Please design the hinged lid over an absorbance reader's cuvette port. It keeps light out and tells a reed switch that it is shut.

Datum: middle of the hinge axis; "forward" is toward the user, along a panel sloping 17°.
- Case knuckles, radius 3.5 mm, stand 30.3 to 45 mm either side, on feet that reach 7.1 mm forward at the ledge. Fixed 3 mm pins reach inward to 16.5 mm.
- The lid rests on a ledge 10.3 mm below the axis, in a recess 90.8 mm wide that ends 115.7 mm forward. The ledge frames an opening 69 mm wide, 14 to 80 mm forward.
- The panel's arch, radius 276 mm, peaks 3.2 mm above the axis, 53 mm forward. Continue it.
- A case rib 57 mm wide, 4 to 8.4 mm forward, rises to 4.8 mm below.
- The cuvette's top corner is 5.4 mm below, 50 mm forward.
- The switch needs a 6 x 3 mm magnet 100.5 mm forward, within 5 mm of its face, 13.8 mm below.

Shut, it bears a 50 N push; gloved fingers open it past 180°. We build 800 a year.

The lid has to match an arched panel, trap light and carry knuckles, which is a lot of form for one piece. At 800 a year that suits a moulding in ABS V0, with side cores for the pin holes.

The shell is 3 mm thick and 90 mm wide, so it clears the recess by 0.4 mm a side. A 50 N push on a strip 40 mm wide gives 50 x 84 / 4 / 60 = 17.5 MPa, which ABS bears.

Its rim stands on the ledge. A cross rib 86 mm forward also reaches down to the ledge and shades the cuvette from the front edge. The rear edge is cut away underneath to pass 0.5 mm over the case's rib.

That rib covers only the middle 57 mm. In front of each case knuckle the lid leaves a slot 14.7 mm long and about 2 mm wide, which by itself would let light in to the cuvette. So a second cross rib, 10 to 11.6 mm forward and as wide as the first, also reaches down to the ledge, between the case's rib and the opening, and shuts both slots off.

Two 15 mm knuckles, bored 3.2 mm, turn freely on the pins. A raised tab at the front gives fingers a hold. The magnet sits in a 6.1 mm seat with its face 4 mm from the switch.

CAD program (CadQuery, mm):

```python
"""Cuvette lid."""

from math import radians, tan
import cadquery as cq

DRAFT = 1.5
LEAN = tan(radians(DRAFT))
SLOPE = 17
CROWN, CROWN_H = (15.5, 139), 7
CROWN_R = (CROWN[1] - CROWN[0]) ** 2 / (8 * CROWN_H) + CROWN_H / 2
LID_X = 363
LID_W = 90
LID_T = 3
LID_SEAT = -6.5
HINGE_Y = 130.5
HINGE_Z = 3.8
KNUCKLE_R = 3.5
KNUCKLE_L = 15
PIN_D = 3
PIN_FREE = PIN_D + 0.2
LID_BACK = HINGE_Y - 4
TAB_Y, TAB_H, TAB_FRONT, TAB_BACK = 41, 7, (42, 32), (36, 29)  # widths at the foot and on top
LID_KNUCKLES = (KNUCKLE_L - LID_W / 2, LID_W / 2 - 2 * KNUCKLE_L)
LID_MAGNET = (LID_X, 30, LID_SEAT + 0.5)
MAGNET_D, MAGNET_H, MAGNET_SEAT = 6, 3, 6.1


def across(width, points):
    """A side profile of (y, z) points, extruded across the middle of the lid."""
    return cq.Workplane("YZ", origin=(LID_X - width / 2, 0, 0)).polyline(points).close().extrude(width)


def peg(d, length, draft):
    """A drafted round peg, standing on the magnet's place."""
    cone = cq.Solid.makeCone(d / 2, d / 2 + length * tan(radians(draft)), length, pnt=cq.Vector(*LID_MAGNET))
    return cq.Workplane(obj=cone)


def tab_section(w, foot, top, z):
    return [(w - foot / 2, LID_SEAT), (foot / 2 - w, LID_SEAT), (top / 2 - w / 2, z - w), (w / 2 - top / 2, z - w)]


def lid_body(w):
    """The lid with its finger tab, its hinge axis still at LID_X, HINGE_Y, HINGE_Z; y runs up the slope, away from the user."""
    y0, y1 = CROWN[0] + w, LID_BACK + w
    crown = (
        cq.Workplane("YZ", origin=(LID_X - LID_W, sum(CROWN) / 2, CROWN_H - CROWN_R))
        .circle(CROWN_R - w)
        .extrude(2 * LID_W)
    )
    tab = (
        cq.Workplane("XZ", origin=(LID_X, CROWN[0], 0))
        .polyline(tab_section(w, *TAB_FRONT, TAB_H))
        .close()
        .workplane(offset=CROWN[0] - TAB_Y)
        .polyline(tab_section(w, *TAB_BACK, 4.3))
        .close()
        .loft(ruled=True)
    )
    body = (
        cq.Workplane("XY", origin=(LID_X, (y0 + y1) / 2, LID_SEAT))
        .rect(LID_W - 2 * w, y1 - y0)
        .extrude(CROWN_H + 1 - LID_SEAT, taper=1)
        .intersect(crown)
        .union(tab)
    )
    if not w:
        body = body.cut(across(2 * LID_W, [
            (CROWN[0] - LEAN, LID_SEAT - 1),
            (CROWN[0] + 20 * LEAN, LID_SEAT + 20),
            (CROWN[0] - 5, LID_SEAT + 20),
            (CROWN[0] - 5, LID_SEAT - 1),
        ]))
        height = CROWN_H - LID_SEAT
        spread = 2 * height * tan(radians(1))
        for x in (LID_X - LID_W / 2, LID_X + LID_W / 2):  # clear of the fixed knuckles
            length = 2 * (KNUCKLE_L - 0.3)
            body = body.cut(
                cq.Workplane("XY", origin=(x, HINGE_Y - 3.3, LID_SEAT))
                .rect(length, 6.6)
                .workplane(offset=height)
                .rect(length + spread, 6.6 + spread)
                .loft(ruled=True)
            )
    return body


trap_draft = (3.5 - LID_SEAT) * tan(radians(1))
light_trap = across(LID_W - 2, [
    (TAB_Y + 2, 3.5),
    (TAB_Y + 3.6, 3.5),
    (TAB_Y + 3.6 - trap_draft, LID_SEAT),
    (TAB_Y + 2 + trap_draft, LID_SEAT),
])
rear_trap = across(LID_W - 2, [  # shuts off the slots in front of the case knuckles
    (HINGE_Y - 11.6, 2),
    (HINGE_Y - 10, 2),
    (HINGE_Y - 10 - trap_draft, LID_SEAT),
    (HINGE_Y - 11.6 + trap_draft, LID_SEAT),
])
back_slope = across(2 * LID_W, [
    (HINGE_Y - 8.4, LID_SEAT),
    (HINGE_Y, LID_SEAT),
    (HINGE_Y, -0.5),
    (HINGE_Y - 8.4 + (-0.5 - LID_SEAT) * tan(radians(SLOPE)), -0.5),
])

shell = (
    lid_body(0)
    .cut(lid_body(LID_T))
    .union(light_trap)
    .union(rear_trap)
    .union(peg(MAGNET_D + 3, 10, 1))
    .cut(cq.Workplane("XY", origin=LID_MAGNET).circle(MAGNET_SEAT / 2).extrude(MAGNET_H))
    .cut(peg(MAGNET_D - 1, 8, -1))
    .cut(back_slope)
)

lid = shell.translate((-LID_X, -HINGE_Y, -HINGE_Z))
for x in LID_KNUCKLES:
    plane = cq.Workplane("YZ", origin=(x, 0, 0))
    knuckle = (
        plane.circle(KNUCKLE_R)
        .extrude(KNUCKLE_L)
        .union(
            cq.Workplane("YZ", origin=(x, 0, 0))
            .polyline([(-6, -3.4), (0, -3.4), (0, 0), (-3, 0), (-6, -1.2)])
            .close()
            .extrude(KNUCKLE_L)
        )
        .cut(cq.Workplane("YZ", origin=(x, 0, 0)).circle(PIN_FREE / 2).extrude(KNUCKLE_L))
    )
    lid = lid.union(knuckle)

result = lid
```
